- Foot by which the upright of a welded door frame is held to the sill of an air shower.
- Datum: the upright's outer side, at the unit's front plane, on top of the sill. The upright is 304 tube, 40 mm deep.
- The sill has a tapped M5 hole 30 mm outward and 29.5 mm behind the front. Its screw has a 15 mm washer.
- While the frame is being set plumb, it must be free to move 4 mm either way across the doorway and 2 mm to front and rear.
- Room: a fascia's rim reaches 18 mm behind the front, and a floor guide begins 40.5 mm behind it.
- Load: at worst the whole of a 300 N shoulder push on the frame, toward front or rear.
- Indoors, behind a cover; floor cleaning may wet it.
- Four to a unit, 800 a year.

A flat tab is all that fits between fascia and floor guide, and all that is needed. It is laser cut from 3 mm 304 stainless and welded by its end to the upright, which is of the same steel.

The tab is 21 mm wide and lies from 19 to 40 mm behind the front: 1 mm clear of the fascia's rim, 2 mm clear of the guide once that is set back as asked below, and flush with the upright's rear. It is 45 mm long, which leaves 15 mm beyond the screw.

The slot is 13 × 9 mm with its length across the doorway. Round an M5 screw that leaves room for the 4 mm and 2 mm of setting asked for. The 15 mm washer bears on 3 mm at each side, and on 1 mm at one of them when the frame is set 2 mm off.

To the rear, a guide that begins 40.5 mm behind the front stops upright and tab alike after 0.5 mm, 1.5 mm short, so a narrower tab alone would not help. The guide's designer is therefore asked to set its front face 1.5 mm back, to 42 mm behind the front: 42 − 40 gives the 2 mm. Until that is done, the 2 mm to the rear is not met. That leaves 2.5 mm of its 4 mm acetal wall. A 300 N shoulder push on the shut leaf from inside, 1.3 m up, brings some 130 N to this wall, 7 mm above its root. Spread over 20 mm of its length, that is 130 × 7 over 20 × 2.5²/6 mm³, or 44 MPa, and acetal yields at about 65 MPa. To the front the 2 mm is free, as the fascia goes on later and moves with the upright. But the frame must not be screwed down more than 1 mm forward: the upright is 7 mm from the leaf's glass or steel panel as drawn, 2 mm forward makes that 9 mm, and over 8 mm a finger can be drawn in.

A push of 300 N acts up to 34 mm from the screw, with the frame set 4 mm inward. At the weld, 300 × 34 over 3 × 21²/6 mm³ gives 46 MPa, so 3 mm is ample. The two free corners are rounded to 3 mm.

The model, in OpenSCAD:

```openscad
// Jamb cleat. Welded to the foot of a jamb.
// Origin: middle of the slot, on the underside. That is 30 outward from the jamb's outer side
// and 29.5 behind the unit's front, on top of the sill. x points outward, z up.

$fn = 96;

BRACKET = 3;
CLEAT_L = 45;
CLEAT_W = 21;
CLEAT_HOLE = 30;
CLEAT_SET = 4;  // the slot lets the door frame lie 4 either way across the doorway
SCREW = 5;
FLOAT = 9;  // where one weldment is screwed to another
CORNER_R = 3;
eps = 0.01;

// Slot along x, centred, by its overall length and width
module slot(length, width) {
    hull()
        for (side = [-1, 1])
            translate([side * (length - width) / 2, 0])
                circle(d = width);
}

// Plate with its two corners at +x rounded
module plate() {
    hull() {
        translate([-CLEAT_HOLE, -CLEAT_W / 2])
            square([CLEAT_L - CORNER_R, CLEAT_W]);
        for (side = [-1, 1])
            translate([CLEAT_L - CLEAT_HOLE - CORNER_R, side * (CLEAT_W / 2 - CORNER_R)])
                circle(r = CORNER_R);
    }
}

module cleat() {
    difference() {
        linear_extrude(height = BRACKET)
            plate();
        translate([0, 0, -eps])
            linear_extrude(height = BRACKET + 2 * eps)
                slot(SCREW + 2 * CLEAT_SET, FLOAT);
    }
}

cleat();
```
